A small electric gripper needs fingers for upright round pins of 4 mm diameter, gripped 28.5 mm below its underside.

Datum: the middle of that underside. With the gripper open, each jaw hangs 6.5 mm below it, from 7 to 13 mm out from the middle, and is 13 mm wide. Its outer face has two M2.5 threads, ±3.2 mm across and 3.6 mm down. Each jaw moves 2 mm inward, and the gripper's body stays where it is just above.

The grip force is 70 N on each finger. Pins stand close together in trays, so the lower part should be slim. Contact faces meet steel parts some 40 times a minute, two shifts a day, and must not wear or rust.

600 fingers a year, two alike to a gripper.

Wear and rust point to stainless 420, milled and then hardened to 50 HRC.

A 5 mm pad lies on the jaw's outer face, and a 3 mm arm passes under the jaw to the leg. The arm touches the jaw's underside and so sets the finger's height. The pad stops 0.5 mm below the gripper's body, so it slides freely. M2.5 heads are sunk 2.6 mm into it.

For crowded trays the leg is only 7 mm wide and 3.5 mm thick. Under 70 N at 19 mm below the arm it bends at 1,330/14.3 = 93 MPa, far below what the hardened steel bears.

The 5 mm high tip stands 3 mm from the middle when open, so the gap closes from 6 to 2 mm. A 90° vee, 1.5 mm deep, centres the pin; a 4 mm pin is held at a gap of 2.7 mm, with stroke to spare. The leg's inside corners have 2.1 mm radii.

The model, in build123d:

```python
"""Finger. The front finger, open. Its origin is the middle of the gripper's underside."""

from collections import namedtuple
from build123d import *

X = Vector(1, 0, 0)
Y = Vector(0, 1, 0)
BOTH = (1, -1)
UP = (Align.CENTER, Align.CENTER, Align.MIN)
PITCH = {2.5: 0.45, 3: 0.5, 4: 0.7, 5: 0.8, 6: 1, 12: 1, 16: 1, 20: 1.5}  # fine from M12 on
LEAD_IN = 0.3
DRILL_POINT = 0.3
TAP_ROOM, REAM_ROOM = 2.5, 1  # drilled past a thread, in pitches, and past a reamed seat
Holes = namedtuple("Holes", "kind d depth into mouths blind", defaults=[False])
JAW_W = 13
JAW_OUT = 13
JAW_DROP = 6.5
FINGER_PAD, FINGER_ARM, FINGER_LEG_W, FINGER_DROP = 5, 3, 7, 31
FINGER_LEG_IN, FINGER_LEG_OUT, FINGER_TIP, FINGER_TIP_H, FINGER_VEE, FINGER_R = 6, 9.5, 3, 5, 1.5, 2.1
FINGER_SCREW_X, FINGER_SCREW_Z = 3.2, -3.6
FINGER_HOLES = Holes("drilled", 2.7, FINGER_PAD, Y, [(i * FINGER_SCREW_X, -JAW_OUT - FINGER_PAD, FINGER_SCREW_Z) for i in BOTH])
FINGER_BORES = Holes("flat", 4.8, 2.6, Y, FINGER_HOLES.mouths)


def facing(point, way):
    """A place whose z points that way."""
    return Plane(point, x_dir=Y if abs(way.X) > 0.5 else X, z_dir=way).location


def span(u0, u1, v0, v1, radius=0, mode=Mode.ADD):
    """A rectangle between these edges, in the open sketch."""
    with Locations(((u0 + u1) / 2, (v0 + v1) / 2)):
        if radius:
            RectangleRounded(abs(u1 - u0), abs(v1 - v0), radius, mode=mode)
        else:
            Rectangle(abs(u1 - u0), abs(v1 - v0), mode=mode)


def pilot(holes):
    """Diameter and depth of the drill that goes before tap or reamer."""
    if holes.kind == "tapped":
        return holes.d - PITCH[holes.d], holes.depth + TAP_ROOM * PITCH[holes.d]
    return round(holes.d - 0.2, 1), holes.depth + REAM_ROOM


def drill(*patterns):
    """Cuts patterns of holes into the open part."""
    for holes in patterns:
        radius = holes.d / 2
        with Locations(*[facing(mouth, holes.into) for mouth in holes.mouths]):
            if holes.kind == "sunk":
                Cone(radius, 0, radius, align=UP, mode=Mode.SUBTRACT)
            else:
                Cylinder(radius, holes.depth, align=UP, mode=Mode.SUBTRACT)
            if holes.kind == "reamed":
                Cone(radius + LEAD_IN, radius - LEAD_IN, 2 * LEAD_IN, align=UP, mode=Mode.SUBTRACT)
            if holes.blind:
                d, depth = pilot(holes)
                Cylinder(d / 2, depth, align=UP, mode=Mode.SUBTRACT)
                with Locations((0, 0, depth)):
                    Cone(d / 2, 0, DRILL_POINT * d, align=UP, mode=Mode.SUBTRACT)


pad, arm, tip = JAW_OUT + FINGER_PAD, JAW_DROP + FINGER_ARM, FINGER_DROP - FINGER_TIP_H
with BuildPart() as finger:
    with BuildSketch(Plane.YZ) as outline:
        Polygon((-pad, -0.5), (-pad, 1 - arm), (1 - pad, -arm), (-FINGER_LEG_OUT, -arm), (-FINGER_LEG_OUT, 2 - FINGER_DROP), (2 - FINGER_LEG_OUT, -FINGER_DROP),
                (-FINGER_TIP, -FINGER_DROP), (-FINGER_TIP, -tip), (-FINGER_LEG_IN, FINGER_LEG_IN - FINGER_TIP - tip), (-FINGER_LEG_IN, -JAW_DROP),
                (-JAW_OUT, -JAW_DROP), (-JAW_OUT, -0.5), align=None)
        for root in ((-FINGER_LEG_OUT, -arm), (-FINGER_LEG_IN, FINGER_LEG_IN - FINGER_TIP - tip)):
            fillet(outline.vertices().sort_by_distance(root)[0], FINGER_R)
    extrude(amount=JAW_W / 2, both=True)
    with BuildSketch(Plane.XZ):
        for s in BOTH:
            span(s * FINGER_LEG_W / 2, s * JAW_W, -arm, -2 * FINGER_DROP, FINGER_R)
    extrude(amount=pad, mode=Mode.SUBTRACT)
    with BuildSketch():
        with Locations((0, -FINGER_TIP)):
            RegularPolygon(FINGER_VEE, 4)
    extrude(amount=-FINGER_DROP, mode=Mode.SUBTRACT)
    drill(FINGER_HOLES, FINGER_BORES)

result = finger.part
```
